Design the rear wall of a toy truck's open load bed.

- Datum: middle of its outer face at the lower edge; x forward, z up.
- Side walls: 8 mm thick, outer faces at y ±62, tops at z 41. Each ends in two fingers, 8 mm long, at z 9 to 17 and 25 to 33, which come through to the back. Below z 9 each wall is 4 mm thick, beside the floor, and ends at x 6.
- Bed floor: 9 mm thick, z 0 to 9, with its rear edge at x 6 and its sides at y ±58.
- The side walls carry a decorative line at z 19 to 22, 1 mm deep, which should run on round the corners.
- Loads: blocks sliding back, and a child's 90 N pull to the rear.
- Children's hands reach over the top edge.
- Yearly need: 5,000.

The pull to the rear would open a plain butt joint, so the corners interlock. I cut two gaps at each end for the side walls' fingers, which leaves three fingers here: 9 mm high at the bottom, then 8 and 8. The flat faces between them give about 240 mm² of glue per corner, so 90 N is about 0.2 MPa, in shear.

The board is beech, 124 x 41 x 8 mm, with the grain along its length so that the fingers are not short-grained. A router cuts them with the board on end, for square roots.

A rebate 2 mm deep and 9 mm high along the inner foot takes the floor's edge and hides it from behind. The lowest fingers are 6 mm thick as a result.

The 3 mm groove runs across the back and round both ends. Edges that hands meet have 1 mm chamfers.

The part in OpenSCAD (millimetres):

```openscad
// Tailboard.

$fn = 96;

WIDTH = 124;
EDGE = 1;  // chamfer on edges that a hand meets
BED_H = 41;
BED_T = 8;
BED_FLOOR_T = 9;  // beech plywood, as thick as the lowest finger is high
FINGER = (BED_H - BED_FLOOR_T) / 4;
TAIL_REBATE = 2;
GROOVE_W = 3;
GROOVE_DEPTH = 1;
SIDES = [-1, 1];
EPS = 0.01;  // overlap of cutters

// plan, with the upright front edges chamfered
module upright() {
    translate([0, 0, -EPS])
        linear_extrude(BED_H + 2 * EPS)
            polygon([
                [EDGE, -WIDTH / 2],
                [BED_T, -WIDTH / 2],
                [BED_T, WIDTH / 2],
                [EDGE, WIDTH / 2],
                [0, WIDTH / 2 - EDGE],
                [0, -WIDTH / 2 + EDGE]
            ]);
}

// cross-section, left sharp at the bottom rear
module section() {
    rotate([90, 0, 0])
        linear_extrude(WIDTH + 2 * EPS, center = true)
            polygon([
                [EDGE, 0],
                [BED_T, 0],
                [BED_T, BED_H - EDGE],
                [BED_T - EDGE, BED_H],
                [EDGE, BED_H],
                [0, BED_H - EDGE],
                [0, EDGE]
            ]);
}

// front view, with all four corners chamfered
module front() {
    translate([-EPS, 0, 0])
        rotate([90, 0, 90])
            linear_extrude(BED_T + 2 * EPS)
                polygon([
                    [-WIDTH / 2 + EDGE, 0],
                    [WIDTH / 2 - EDGE, 0],
                    [WIDTH / 2, EDGE],
                    [WIDTH / 2, BED_H - EDGE],
                    [WIDTH / 2 - EDGE, BED_H],
                    [-WIDTH / 2 + EDGE, BED_H],
                    [-WIDTH / 2, BED_H - EDGE],
                    [-WIDTH / 2, EDGE]
                ]);
}

module board() {
    intersection() {
        upright();
        section();
        front();
    }
}

// the plank groove runs on round both corners
module groove() {
    translate([0, 0, BED_H / 2])
        difference() {
            translate([BED_T / 2, 0, 0])
                cube([BED_T + 2 * EPS, WIDTH + 2 * EPS, GROOVE_W], center = true);
            translate([GROOVE_DEPTH + BED_T / 2, 0, 0])
                cube([BED_T, WIDTH - 2 * GROOVE_DEPTH, GROOVE_W + 2 * EPS], center = true);
        }
}

// rebate for the floor
module rebate() {
    translate([BED_T - TAIL_REBATE, -WIDTH / 2 - EPS, BED_FLOOR_T])
        mirror([0, 0, 1])
            cube([TAIL_REBATE + EPS, WIDTH + 2 * EPS, BED_FLOOR_T + EPS]);
}

module notches() {
    for (s = SIDES, k = [0, 2])
        translate([-EPS, s * WIDTH / 2 - BED_T, BED_FLOOR_T + k * FINGER])
            cube([BED_T + 2 * EPS, 2 * BED_T, FINGER]);
}

difference() {
    board();
    groove();
    rebate();
    notches();
}
```
